The cage round a ride's seat is built on two upright rings, each a regular hexagon. You are designing the plain side of a hexagon. One cage takes ten, so 60 a year.

Take the ring's corner points as datum, where the centre lines of neighbouring sides meet. They are 950 mm apart, and the sides meet at 120 degrees. The neighbouring sides, and the spacers that join the two rings at each corner, are steel tube, 41.3 mm outside.

Visitors will hang on it: take 1,000 N at the middle, in any direction across it. The ring is laid up flat in a jig. It carries cables along its length, so it should have no sharp edges there.

All sides being equal, the ring needs one length and one angle. Each end is mitred at 30 degrees, half of the 60 degrees by which the ring turns at a corner. The length is 950 mm on the centre line and 974 mm along the outside. Both mitres lie in one plane, so the tube is not rolled between cuts and the ring lies flat in its jig.

The section is 41.3 × 1.6. The outside matches the neighbours, so that the mitred faces meet all round for welding. With simply supported ends, 1,000 N at the middle gives 1,000 × 0.95 / 4 = 238 N m. The modulus is 1,904 mm³ and the stress 125 MPa, against 235 for S235.

Round tube has no edge to chafe a cable, and the piece has no holes.

CAD program (build123d, mm):

```python
"""Ring tube."""

import math
from build123d import *

INCH = 25.4
TUBE = (1.625 * INCH, 1.6)  # outside, wall
RING = 950
UP = (Align.CENTER, Align.CENTER, Align.MIN)
Z = Vector(0, 0, 1)


def at(origin, z=Z, x=None):
    """A place: its origin, and where a piece's z and x point."""
    return Location(Plane(origin=Vector(origin), x_dir=x, z_dir=Vector(z)))


def section(stock):
    """Round tube (outside, wall) or box tube (wide, high, wall)."""
    with BuildSketch() as sketch:
        if len(stock) == 2:
            Circle(stock[0] / 2)
            Circle(stock[0] / 2 - stock[1], mode=Mode.SUBTRACT)
        else:
            w, h, wall = stock
            RectangleRounded(w, h, 2 * wall)
            RectangleRounded(w - 2 * wall, h - 2 * wall, wall, mode=Mode.SUBTRACT)
    return sketch.sketch


def turned(profile):
    """A round piece about z from its half section, given as (radius, z)."""
    with BuildPart() as piece:
        with BuildSketch(Plane.XZ):
            Polygon(*profile, align=None)
        revolve(axis=Axis.Z)
    return piece.part


stock = TUBE
start = 0
end = RING
start_mitre = -30
end_mitre = 30
holes = ()
copes = ()

with BuildPart() as tube:
    extrude(Plane.XY.offset(start - 2 * stock[0]) * section(stock), amount=end - start + 4 * stock[0])
    for z, mitre, keep in ((start, start_mitre, Keep.TOP), (end, end_mitre, Keep.BOTTOM)):
        split(bisect_by=Plane((0, 0, z), z_dir=(-math.sin(math.radians(mitre)), 0, math.cos(math.radians(mitre)))), keep=keep)
    for d, mouth, way, depth in holes:
        with Locations(at(mouth, way)):
            Cylinder(d / 2, depth, align=UP, mode=Mode.SUBTRACT)
    for d, centre, way, past in copes:
        with Locations(at(Vector(centre) - Vector(way) * past, way)):
            add(turned([(0, -0.3 * d), (d / 2, 0), (d / 2, past + 1.5 * d), (0, past + 1.5 * d)]), mode=Mode.SUBTRACT)  # the cutter, with its point

result = tube.part
```
